Joins a landing leg to the underside of a drone's body. The crew must be able to take the leg out with a hex key.
- Leg: round tube, 20 mm outside, leaning 20° from vertical. Datum: the point where its axis meets the plate's underside.
- Body plate: 2.5 mm thick, horizontal, with M3 screws from above at 10 mm either way along the lean and 15 mm either way across it.
- The tank and battery hang on the legs. At full thrust each leg pulls with about 140 N along its axis. A rough landing pushes it up with about 390 N.
- Below the plate the piece passes an opening in a plastic shell, whose underside lies 19.6 mm below the plate's. The opening is 51 mm along the lean (from the datum, 33 mm toward the leg's foot and 18 mm the other way) and 46 mm across. A foam seal fills the rest.
- Wet, with chemicals. 4,000 a year.

Seen along the leg, everything this piece needs is one constant section, so it is an extrusion in 6061-T6. The 20° lean costs nothing but a mitre cut at the top.

The section is a 26 mm collar with a 20.1 mm bore and a 7 mm pad on each side. The mitred ends of the pads sit flat on the plate and take four M3 threads, 9 mm deep and square to the plate.

The collar is slit 1.5 mm wide on one side, between two lugs. Two M3 screws, 17 mm from the leg's axis, close it. At a modest 1 kN each they press the tube from both sides with at least 2 kN, and friction at 0.15 holds 600 N, against 390 N in a landing and 140 N in flight. No hole weakens the leg here, and two loosened screws free it.

A length of 48 mm keeps the leaning leg from rocking and brings the screws below the shell, where a key reaches them.

CAD program (FreeCAD, mm):

```python
"""Leg socket. The origin is the datum. Z runs up the leg, so the plate lies tilted by 20 degrees; X points to the side of the leg's foot."""

import FreeCAD as App
import Part
from FreeCAD import Vector

PLAY = 0.1  # of clamp bores before tightening
LEG_D = 20
LEG_LEAN = 20
COLLAR_D, SLIT, PINCH_X, PINCH_HALF = 26, 1.5, 17, 5
LEG_SOCKET_L, LEG_SOCKET_SCREWS, LEG_PINCH_ZS = 48, [(x, y) for x in (-10, 10) for y in (-15, 15)], (-43, -32)
COARSE = {3: 0.5, 4: 0.7, 5: 0.8, 6: 1}


def patch(x0, x1, y0, y1, radius=0):
    block = Part.makeBox(x1 - x0, y1 - y0, 2 * LEG_SOCKET_L, Vector(x0, y0, -LEG_SOCKET_L))
    if radius:
        upright = [e for e in block.Edges if e.BoundBox.ZLength > LEG_SOCKET_L]
        block = block.makeFillet(radius, upright)
    return block


def hole(at, along, d, depth):
    return Part.makeCylinder(d / 2, depth + 0.5, at - along * 0.5, along)


def tapped(at, along, size, depth):
    core = hole(at, along, size - COARSE[size], depth + 4 * COARSE[size])
    return core.fuse(hole(at, along, size, depth))


def pinch_holes(at, along):
    """Clearance in the near lug of a slit collar and a thread in the far one; at lies in the slit."""
    return [hole(at - along * PINCH_HALF, along, 3.4, PINCH_HALF - 0.4), tapped(at + along * (SLIT / 2), along, 3, PINCH_HALF + 0.5)]


def leg_socket_body():
    collar = Part.makeCylinder(COLLAR_D / 2, 2 * LEG_SOCKET_L, Vector(0, 0, -LEG_SOCKET_L))
    parts = [patch(-17, 12.5, y - 3.5, y + 3.5, radius=2) for y in (-15, 15)]
    parts.append(patch(-7, 7, -15, 15))
    parts.append(patch(0, PINCH_X + 4, -PINCH_HALF, PINCH_HALF, radius=1))
    body = collar.multiFuse(parts).removeSplitter()
    return body.cut(Part.makeCylinder((LEG_D + PLAY) / 2, 200, Vector(0, 0, -100)))


LEVEL = App.Placement(Vector(0, 0, 0), App.Rotation(Vector(0, 1, 0), LEG_LEAN))  # the horizontal, in a leg's frame
DOWN = LEVEL.Rotation.multVec(Vector(0, 0, -1))
LEG_SOCKET_HOLES = [
    *(tapped(LEVEL.multVec(Vector(x, y, 0)), DOWN, 3, 9) for x, y in LEG_SOCKET_SCREWS),
    *(h for z in LEG_PINCH_ZS for h in pinch_holes(Vector(PINCH_X, 0, z), Vector(0, 1, 0))),
]

above = Part.makeBox(200, 200, 100, Vector(-100, -100, 0))
above.Placement = LEVEL

socket = leg_socket_body().cut(above)
socket = socket.cut(Part.makeBox(30, SLIT, 200, Vector(0, -SLIT / 2, -100)))
for h in LEG_SOCKET_HOLES:
    socket = socket.cut(h)

result = socket
Part.show(result)
```
